In a beam-powered flower, this conductor collects 2.47 GHz power from an upright field and feeds it to a spring with about 45 mm of wire in its coil. Together they should come near one wavelength, 121 mm.

Datum: centre of the base's top face, z up, x towards the spring.

- Spring end: a sleeve standing on the top face at (20, 0) takes 1 mm of bare 0.5 mm wire from below, through a 0.8 mm hole. It pulls up with at most 0.4 N.
- Base: 2.2 mm thick. Petal seats under it fill x 3.2 to 7, y ±2.6, with film out to y ±3 at x 4.2 to 5.5, and the same area turned by 90° towards +y. A foot ring under the base, 3.8 mm deep and from radius 10 to 14, bars the way except at 4.5 mm gaps; the one for this part is centred 8° from x towards +y.
- Centre: a 1.1 mm hole at (1.2, 1.2) in a 0.6 mm web. Conductive adhesive below the web joins this part to three others, which rise from the same hole position turned by quarter turns.
- Top: below z = 54, spreading away from the others.
- Fitted from below; 10 a year.

The sleeve fixes the diameter, so this is stock 0.5 mm enamelled copper wire, cut, bent and bared in two places: the 1 mm that enters the sleeve, and the stretch in the conductive adhesive, from z = -1.7 to -0.6. Enamel left there would insulate the joints; the program doesn't draw it. Its length is about 68 mm; with the coil's 45 mm that makes 113 mm, close to one wavelength.

The lower end is a staple. A short leg rises through the base into the sleeve. The run lies against the underside, so the base itself takes the spring's pull and no adhesive has to. It passes through the foot ring's gap with about 0.5 mm to spare, turns at (4.2, 4.2), between the two petal seats, and reaches the centre hole. These bends have a 0.75 mm radius.

The long leg starts to lean outward 1.5 mm above the base, then turns back towards upright; both bends have a 10 mm radius. Bends this gentle follow through the thin web when the wire is fed from below. The tip ends at (6.2, 4.7), 41.5 mm up, well under the limit and away from the other three.

Both ends have a 0.1 mm chamfer, which leads one into the sleeve and blunts the other.

The part in CadQuery (millimetres):

```python
"""Right stamen. Here z = 0 is the plane that the base stands on, 6 mm below the brief's datum."""

import math
import cadquery as cq

DISC_T = 2.2
UNDER = 3.8  # room under the disc for the leaves' tongues and the wires
TOP = UNDER + DISC_T
ANCHOR_R = 20
STAMEN_XY = 1.2
PETALS = {"right": (0, 21), "rear": (90, 25), "left": (180, 24), "front": (270, 31)}
SLEEVE_L = 2
WIRE_D = 0.5  # stock wire, with yellow enamel for its insulation
WIRE_BEND_R = 0.75  # under the disc
WIRE_CHAMFER = 0.1  # blunts the tip, and leads the other end into its sleeve
STAMEN_BEND_R, STAMEN_STEM = 10, 3
RUN_Z = UNDER - WIRE_D / 2  # the run bears on the disc's underside, and takes the spring's pull
RUN_CORNER = 4.2  # it passes between two slots
STAMENS = {  # corners and tip above the disc; with its spring, each is about a full wave at 2.47 GHz
    "right": [(3.5, 2.5, 11.5), (6.2, 4.7, 41.5)],
    "rear": [(-4.1, 2.9, 17), (-3.9, 5.2, 26.5), (-5.7, 9, 42.5)],
    "left": [(1, -3.9, 19), (4.8, -5.3, 31), (8.1, -5.7, 38)],
    "front": [(1.5, -1.8, 9), (3.8, -1.3, 14.5), (7.9, -1.5, 31), (11.2, -1, 38.5)],
}


def around(petal, point):
    turn = cq.Location((0, 0, 0), (0, 0, 1), PETALS[petal][0])
    return cq.Vector((turn * cq.Location(point)).toTuple()[0])


def stamen_corners(petal):
    """The wire's corners from its crimped end: those of the staple, and those of its long leg."""
    staple = [(ANCHOR_R, 0, TOP + SLEEVE_L / 2), (ANCHOR_R, 0, RUN_Z), (RUN_CORNER, RUN_CORNER, RUN_Z), (STAMEN_XY, STAMEN_XY, RUN_Z)]
    stem = around(petal, (STAMEN_XY, STAMEN_XY, TOP + STAMEN_STEM))
    return [around(petal, p) for p in staple], [stem] + [cq.Vector(x, y, TOP + z) for x, y, z in STAMENS[petal]]


def stamen_legs(petal):
    """The wire from its crimped end: each straight (start, end), and the radius of the bend that follows it."""
    staple, long_leg = stamen_corners(petal)
    corners = staple + long_leg
    radii = [WIRE_BEND_R] * len(staple[1:]) + [STAMEN_BEND_R] * len(long_leg)
    legs, here = [], corners[0]
    for before, corner, after, radius in zip(corners, corners[1:], corners[2:], radii):
        way_in, way_out = (corner - before).normalized(), (after - corner).normalized()
        angle = way_in.getAngle(way_out)
        back = radius * math.tan(angle / 2)
        legs.append((here, corner - way_in * back, radius))
        here = corner + way_out * back
    return legs + [(here, corners[-1], None)]


petal = "right"

legs = stamen_legs(petal)
edges = [cq.Edge.makeLine(legs[0][0], legs[0][1])]
for (start, end, _), (onward, onward_end, _) in zip(legs, legs[1:]):
    edges.append(cq.Edge.makeTangentArc(end, end - start, onward))
    edges.append(cq.Edge.makeLine(onward, onward_end))
path = cq.Wire.assembleEdges(edges)

stamen = (
    cq.Workplane("XY", origin=legs[0][0].toTuple())
    .circle(WIRE_D / 2)
    .sweep(path, transition="transformed")
    .faces("%PLANE")
    .edges()
    .chamfer(WIRE_CHAMFER)
)

result = stamen
```
